This plate closes the outer side of a belt-driven pinion drive on a laser cutter. Taking the pinion shaft's axis as datum, it holds the shaft's outer 6001 bearing (12 x 28 x 8 mm), loaded with up to 1 kN. The shaft is located endwise elsewhere, so this bearing must be free to slide. The motor sits on the plate's outer face, 115 mm below the shaft: 73 mm pilot, M6 screws on a 69.6 mm square, and ±2 mm of height adjustment to tension the belt. The belt runs 4.5 mm from the inner face. Four spacers with 10 mm spigots, 3.5 mm long, meet the inner face 68 mm either side of the axis, 25 mm above and 145 mm below it, with M6 screws through them. The housing leaves 160 mm of width, and room from 165 mm below to 75 mm above. Forty a year, for a dusty workshop.

Bearing, motor and spacers must keep their places to each other, so one milled plate of 6061-T6 carries them all. It is 156 x 198 x 12 mm, which leaves 2 mm to the housing at each side.

The bearing pocket is bored to 28.01 mm and is 8.5 mm deep. The 8 mm bearing can slide, and stops 0.5 mm short of the shoulder, so two bearings never fight over the shaft's length.

The motor's pilot hole and its four screw holes are slots with 4 mm of travel. The screw heads face the belt, so they sink into slotted recesses 7 mm deep. A 6 mm M6 head then lies 1 mm below the surface, with 5 mm of plate left to clamp.

Four 10 mm recesses, 4 mm deep, take the spacers' spigots. They line the plate up with the drive's other half, and leave the screws only to clamp. The aluminium is left bare, so no coating upsets the fits.

The model, in CadQuery:

```python
"""U motor plate."""

import cadquery as cq

CLEAR = {3: 3.4, 3.5: 4, 4: 4.5, 5: 5.5, 6: 6.6, 8: 9, 10: 11}  # clearance holes
M6_SINK = (11, 7)
PLATE_T = 12
SPIGOT = (10, 4)
HANGER_W = 160
HANGER_LOW = -161
SPACERS = [(x, y) for x in (-68, 68) for y in (25, -145)]
U_CENTRES = 115
NEMA_34 = dict(size=86, holes=69.6, pilot=73, shaft=12.7, out=32, screw=6, hole=6.5, flange=10)
MOTOR_PLAY = 4
BEARING = (28, 8)
FLOATING_SEAT, END_FLOAT = BEARING[0] + 0.01, 0.5  # H7: the pinion's outer bearing slides in the motor plate


def square(size):
    return [(a, b) for a in (-size / 2, size / 2) for b in (-size / 2, size / 2)]


def slots(body, d, play, points, depth):
    """Slots up from z = 0 that let a screw of clearance d shift by play along y."""
    return body.pushPoints(points).slot2D(play + d, d, 90).cutBlind(depth)


U_MOTOR_SCREWS = [(u, v - U_CENTRES) for u, v in square(NEMA_34["holes"])]

plate = (
    cq.Workplane("XY")
    .moveTo(0, (HANGER_LOW + 37) / 2)
    .rect(HANGER_W - 4, 37 - HANGER_LOW)
    .extrude(PLATE_T)
    .edges("|Z")
    .fillet(5)
)

# Pocket for a 6001 bearing, with a shoulder that touches its outer ring only
plate = (
    plate.pushPoints([(0, 0)])
    .circle(FLOATING_SEAT / 2)
    .cutBlind(BEARING[1] + END_FLOAT)
    .pushPoints([(0, 0)])
    .circle((BEARING[0] - 4) / 2)
    .cutBlind(PLATE_T)
    .faces("<Z")
    .edges(cq.selectors.NearestToPointSelector((0, 0, 0)))
    .chamfer(0.4)
)

# A NEMA flange's pilot and screws, slotted to tension the belt
plate = slots(plate, NEMA_34["pilot"] + 0.4, MOTOR_PLAY, [(0, -U_CENTRES)], PLATE_T)
plate = slots(plate, CLEAR[NEMA_34["screw"]], MOTOR_PLAY, U_MOTOR_SCREWS, PLATE_T)
plate = slots(plate, M6_SINK[0], MOTOR_PLAY, U_MOTOR_SCREWS, M6_SINK[1])  # the heads lie below the face that the belt passes

plate = (
    plate.pushPoints(SPACERS)
    .circle(CLEAR[6] / 2)
    .cutBlind(PLATE_T)
    .pushPoints(SPACERS)
    .circle(SPIGOT[0] / 2)
    .cutBlind(SPIGOT[1])
)

result = plate
```
